A washable mop cloth with a looped back hangs under the water tank of a robot mop, and this piece holds its front edge; two curved ones hold the rest. Measured from the middle of the tank's front edge, the flat ABS underside reaches 64 mm to each side, and a shallow water channel begins 23.5 mm behind that edge. A bead 0.4 mm high frames the place of this piece, with its middle 13 mm behind the edge; inside it measures 120.4 x 9.4 mm, with corners of 3.2 mm radius. The underside is 2.4 mm off the floor and the cloth is 2 mm thick, so this piece may add 1 mm at most. If the cloth snags, the wheels can pull with 26 N along the floor. It is always wet in use, and owners pull the cloth off after every wash day. 100,000 a year.

The cloth's back is looped, so a strip of hook tape holds it and lets go when it is peeled. The tape is moulded, with low hooks, and measures 0.8 mm with its adhesive; woven hook tape is usually about 1.5 mm thick or more, which is over the limit of 1 mm. Tape is bought by the roll and die cut.

The strip is 120 x 9 mm. If it had to take the whole 26 N alone, the shear would be 26 / 1,080 mm², or 24 kPa, and low moulded hooks usually stand more than twice that in loops fine enough for them. As the hold depends on the cloth's loops, a wet strip on a piece of the cloth should be pulled sideways with 26 N before the tape is ordered. It lies across the front because a snag pulls there first.

It is placed 13 mm behind the edge, inside the bead, with 0.2 mm of room all round. That leaves 8.5 mm in front, 4 mm at each end and 6 mm to the water channel, so the strip and its adhesive stay on flat plastic.

Its 0.8 mm and the cloth's 2 mm add up to 0.4 mm more than the gap to the floor, so the pile is lightly pressed down. The corners have a 3 mm radius, as square ones would start to peel.

CAD program (build123d, mm):

```python
"""Hook bar, drawn about its own middle: +y is forward, the hooks face down at z = 0, and the glued back lies on z = 0.8.

The -63 is the place of its middle in the robot, where the tank's front edge lies at y = -50; the shape doesn't use it.
"""

from build123d import *

HOOK_T = 0.8
HOOK_W = 9
HOOK_BAR = (120, -63)


def oblong(x0, x1, y0, y1, r=0):
    with BuildSketch() as outline:
        with Locations(((x0 + x1) / 2, (y0 + y1) / 2)):
            RectangleRounded(x1 - x0, y1 - y0, r) if r else Rectangle(x1 - x0, y1 - y0)
    return outline.sketch


def centred(w, h, r=0, x=0, y=0):
    return oblong(x - w / 2, x + w / 2, y - h / 2, y + h / 2, r)


def hook_bar_outline(grow=0):
    return centred(HOOK_BAR[0] + 2 * grow, HOOK_W + 2 * grow, 3 + grow)


outline = hook_bar_outline()
t = HOOK_T

with BuildPart() as sheet:
    extrude(outline, t, dir=(0, 0, 1))

result = sheet.part
```
